The wheel next to the motor sets much of the servo's noise. Datum: its underside, z up, mm.

A motor pinion 9.2 away drives it: 10 teeth, module 0.3, 20° pressure angle, profile shift 0.45, 3.83 over the tips, toothed from z −0.3 to 2.1. The ratio is 5.1 to 1, and the wheel turns at 3,000 rpm. Peak tooth force is 6.1 N.

Under its middle stands a fixed boss 6.4 across up to z 0.65, with a 4 mm bush on it up to z 0.8. It turns in a round well 16.3 across, whose floor is at z −0.4. Other gears pass over at z 2.3.

It drives a steel pinion pushed in from above: 11 teeth, module 0.3, 20°, shift 0.45, tips ground to 3.6 between z 0.85 and 1.8, and 4.13 above. That joint takes 0.042 N m. Greased, −10 to 50 °C, 100,000 a year.

Acetal runs quietly against metal at 3,000 rpm, and here the load allows it: 6.1 N over a tooth 1.8 mm wide at module 0.3, with a form factor of 0.35, is about 32 MPa. Moulding gives teeth, dish and hole in one shot.

There are 51 teeth, 15.73 mm over the tips, with a profile shift of -0.28 that brings the mesh to 9.2 mm.

The boss stands where a flat wheel's hub would be. So the wheel is dished from below: a 0.9 mm web at the top and a rim of full width round it. The dish is 12.4 mm across, which leaves about 1 mm of rim under the tooth roots.

The hole copies the pinion's teeth, so flanks carry the torque. It is 0.08 mm tight on their tips, as acetal yields easily and relaxes a little afterwards. A countersink on top leads the pinion in.

The model, in build123d:

```python
"""First wheel."""

import math
from collections import namedtuple
from build123d import *

LEAD_IN = 0.3
CENTRES = 9.2
STAGE_1 = (0.3, 10, 51, 0.45, 20, CENTRES, 0.03, 0.03)
STAGE_2 = (0.3, 11, 51, 0.45, 20, CENTRES, 0.03, 0.03)
TOPPING = 0.04  # off the pinions' diameter, to leave their tips a land
ACETAL_GRIP = 0.08
SINK_ANGLE = 118
STUB_1_D = 3.6
WHEEL_1_T = 1.8
WEB_T, DISH_D = 0.9, 12.4  # the first wheel is dished over the centre pin's boss
UP, DOWN = (Align.CENTER, Align.CENTER, Align.MIN), (Align.CENTER, Align.CENTER, Align.MAX)
Gear = namedtuple("Gear", "module teeth shift angle thinning topping")


def involute(angle):
    return math.tan(angle) - angle


def pinion_of(stage):
    module, teeth, _, shift, angle, _, thinning, _ = stage
    return Gear(module, teeth, shift, angle, thinning, TOPPING)


def wheel_of(stage):
    """Its profile shift is what the centres leave over."""
    module, pinion_teeth, teeth, pinion_shift, angle, centres, _, thinning = stage
    cut, mean = math.radians(angle), (pinion_teeth + teeth) / 2
    working = math.acos(module * mean * math.cos(cut) / centres)
    shift = mean * (involute(working) - involute(cut)) / math.tan(cut) - pinion_shift
    return Gear(module, teeth, round(shift, 2), angle, thinning, 0)


def tip_d(gear):
    return gear.module * (gear.teeth + 2 + 2 * gear.shift) - gear.topping


def root_d(gear):
    return gear.module * (gear.teeth - 2.5 + 2 * gear.shift)


def polar(radius, degrees):
    return radius * math.cos(math.radians(degrees)), radius * math.sin(math.radians(degrees))


def half_tooth(gear, radius):
    """Half the angle that an involute tooth fills at that radius, in degrees."""
    angle, pitch_r = math.radians(gear.angle), gear.module * gear.teeth / 2
    thickness = gear.module * (math.pi / 2 + 2 * gear.shift * math.tan(angle)) - gear.thinning
    roll = math.acos(min(1, pitch_r * math.cos(angle) / radius))
    return math.degrees(thickness / (2 * pitch_r) + involute(angle) - involute(roll))


def tooth_gaps(gear):
    """What is taken from a plain disc to draw a gear's teeth: a ring with the teeth left out, whose roots are round. A tooth points along +x."""
    root, tip, pitch = root_d(gear) / 2, tip_d(gear) / 2 + 0.005, 360 / gear.teeth
    low = root + 0.2 * gear.module
    start = max(low, gear.module * gear.teeth / 2 * math.cos(math.radians(gear.angle)))
    flank = [(r, half_tooth(gear, r)) for r in (start + (tip - start) * (k / 5) ** 1.5 for k in range(6))]
    foot = flank[0][1]
    with BuildLine(mode=Mode.PRIVATE) as tooth:
        for side in (-1, 1):
            Spline(*[polar(r, side * a) for r, a in flank])
        Line(polar(tip, -flank[-1][1]), polar(tip, flank[-1][1]))
        ThreePointArc(polar(start, foot), polar(root, pitch / 2), polar(start, pitch - foot))
    outline = Wire([edge.rotate(Axis.Z, k * pitch) for k in range(gear.teeth) for edge in tooth.edges()])
    return Face(Wire.make_circle(tip + gear.module), [outline])


def stub_hole_points(gear, hole_d):
    """The toothed hole that takes a pinion's stubs: tight on their tips, close on their flanks."""
    inner, outer = root_d(gear) / 2 + 0.25 * gear.module, hole_d / 2
    side = [(r, half_tooth(gear, r) + math.degrees(0.01 / r)) for r in (inner, (inner + outer) / 2, outer)]
    tooth = [(r, -a) for r, a in side] + [(outer, 0)] + side[::-1]
    return [polar(r, a + k * 360 / gear.teeth) for k in range(gear.teeth) for r, a in tooth]


def stub_hole(gear, hole_d):
    with BuildSketch() as hole:
        Polygon(*stub_hole_points(gear, hole_d), align=None)
    return hole.sketch


def stub_sink(stub_d):
    """The countersink that leads a pinion's stubs into their hole: its radius, and the depth of its point."""
    radius = stub_d / 2 + 0.05
    return radius, radius / math.tan(math.radians(SINK_ANGLE / 2))


gear = wheel_of(STAGE_1)
with BuildPart() as wheel:
    Cylinder(tip_d(gear) / 2, WHEEL_1_T, align=UP)
    extrude(tooth_gaps(gear), amount=WHEEL_1_T, mode=Mode.SUBTRACT)
    Cone(DISH_D / 2, DISH_D / 2 - LEAD_IN, WHEEL_1_T - WEB_T, align=UP, mode=Mode.SUBTRACT)
    extrude(stub_hole(pinion_of(STAGE_2), STUB_1_D - ACETAL_GRIP), amount=WHEEL_1_T, mode=Mode.SUBTRACT)
    with Locations((0, 0, WHEEL_1_T)):
        Cone(0, *stub_sink(STUB_1_D), align=DOWN, mode=Mode.SUBTRACT)

result = wheel.part
```
